An adult sets a toddler's toy guitar to off, quiet or loud with this sliding knob. Measure from the underside of the case's 2 mm face, at the middle of the travel: x along the travel, z outward, in mm.

1. It works through a round-ended slot in the face, 11 long and 7.6 wide.
2. Two rails along x, 10.6 apart and 2 deep, stand under the face.
3. It moves the 2 x 2 stem of a slide switch over 4 mm. The switch's top is at z = -3.5, the stem's end at z = 0.5. The switch has its own detents.
4. The stem must not be loaded at the ends of the travel.
5. The stem comes in blind from below, up to 1 mm off.
6. The slot stays covered in every position.
7. A 90 N pull must not bring the knob out.

We need 100,000 a year.

The face itself can be the stop. A 7 mm round knob in an 11 mm slot travels 2 mm each way and then meets the slot's end. The socket for the stem is 2.5 mm long, so the stem trails by 0.25 mm and is still free when the knob stops.

Below the face the knob widens into a plate of 17 x 10 x 1.2 mm. It runs between the rails with 0.3 mm a side. At full travel it still reaches 1 mm past the far end of the slot, so the slot stays covered, and its long sides lie 1.2 mm behind the slot's edges and hold the knob in. A 90 N pull shears the plate round the knob with 90 / (3.14 x 7 x 1.2) = 3.4 MPa.

A skirt goes down to 0.2 mm above the switch and opens in a 5 mm funnel, which catches a stem that arrives off centre. The knob stands 7 mm proud with a well-rounded top. All this comes out of one ABS moulding.

CAD program (FreeCAD, mm):

```python
"""Switch knob, at the middle of its travel. The underside of the case's face, z = 0 in the brief, is at z = CEILING = 31.5 here."""

from math import radians, tan
import FreeCAD as App
import Part
from FreeCAD import Vector

WALL = 2
DRAFT = 1.5
FINE_DRAFT = 0.5
PLAY = 0.3
PLATEAU_Z = 33.5
CEILING = PLATEAU_Z - WALL
FLANGE_T = 1.5
KNOB_D = 7
KNOB_TOP = 40.5
KNOB_PLATE = (17, 10)  # runs between two rails
SWITCH_BODY, STEM = (13, 6.5, 4), 2  # SS-23 slide switch
MAIN_TOP = 24


def make_socket(length, width, corner, z, height):
    """A rounded rectangular pocket that narrows upwards by FINE_DRAFT."""
    inset = height * tan(radians(FINE_DRAFT))
    x, y = length / 2, width / 2
    cx, cy = x - corner, y - corner  # centres of the corners
    top = z + height

    along_x = Part.Face(Part.makePolygon([
        Vector(-x, -cy, z),
        Vector(x, -cy, z),
        Vector(x - inset, -cy, top),
        Vector(-x + inset, -cy, top),
        Vector(-x, -cy, z),
    ])).extrude(Vector(0, 2 * cy, 0))
    along_y = Part.Face(Part.makePolygon([
        Vector(-cx, -y, z),
        Vector(-cx, y, z),
        Vector(-cx, y - inset, top),
        Vector(-cx, -y + inset, top),
        Vector(-cx, -y, z),
    ])).extrude(Vector(2 * cx, 0, 0))

    corners = []
    for px, py, angle in ((cx, cy, 0), (-cx, cy, 90), (-cx, -cy, 180), (cx, -cy, 270)):
        quarter = Part.makeCone(corner, corner - inset, height, Vector(0, 0, 0), Vector(0, 0, 1), 90)
        quarter.rotate(Vector(0, 0, 0), Vector(0, 0, 1), angle)
        quarter.translate(Vector(px, py, z))
        corners.append(quarter)

    return along_x.multiFuse([along_y] + corners).removeSplitter()


def make_switch_knob():
    plate, mouth = CEILING - FLANGE_T, MAIN_TOP + SWITCH_BODY[2] + 0.2
    plate_top = CEILING - PLAY
    radius = KNOB_D / 2

    flange = Part.makeBox(
        KNOB_PLATE[0], KNOB_PLATE[1], plate_top - plate,
        Vector(-KNOB_PLATE[0] / 2, -KNOB_PLATE[1] / 2, plate),
    )
    flange = flange.makeFillet(1, [e for e in flange.Edges if e.BoundBox.ZLength > 0.1])

    skirt = Part.makeCone(
        radius - (plate - mouth) * tan(radians(DRAFT)), radius,
        plate - mouth, Vector(0, 0, mouth),
    )
    knob = Part.makeCone(
        radius, radius - (KNOB_TOP - plate_top) * tan(radians(FINE_DRAFT)),
        KNOB_TOP - plate_top, Vector(0, 0, plate_top),
    )
    rim = [e for e in knob.Edges if all(v.Z > KNOB_TOP - 0.01 for v in e.Vertexes)]
    knob = knob.makeFillet(3.2, rim)

    # its play lets the case stop the knob before the stem is loaded
    socket = make_socket(STEM + 0.5, STEM + 0.7, 0.2, mouth, KNOB_TOP - WALL - mouth)

    # a funnel finds the stem
    funnel = Part.makeCone(
        5 / 2, 5 / 2 - (plate - mouth) * tan(radians(35)),
        plate - mouth, Vector(0, 0, mouth),
    )

    return flange.multiFuse([skirt, knob]).cut(socket).cut(funnel).removeSplitter()


result = make_switch_knob()
Part.show(result)
```
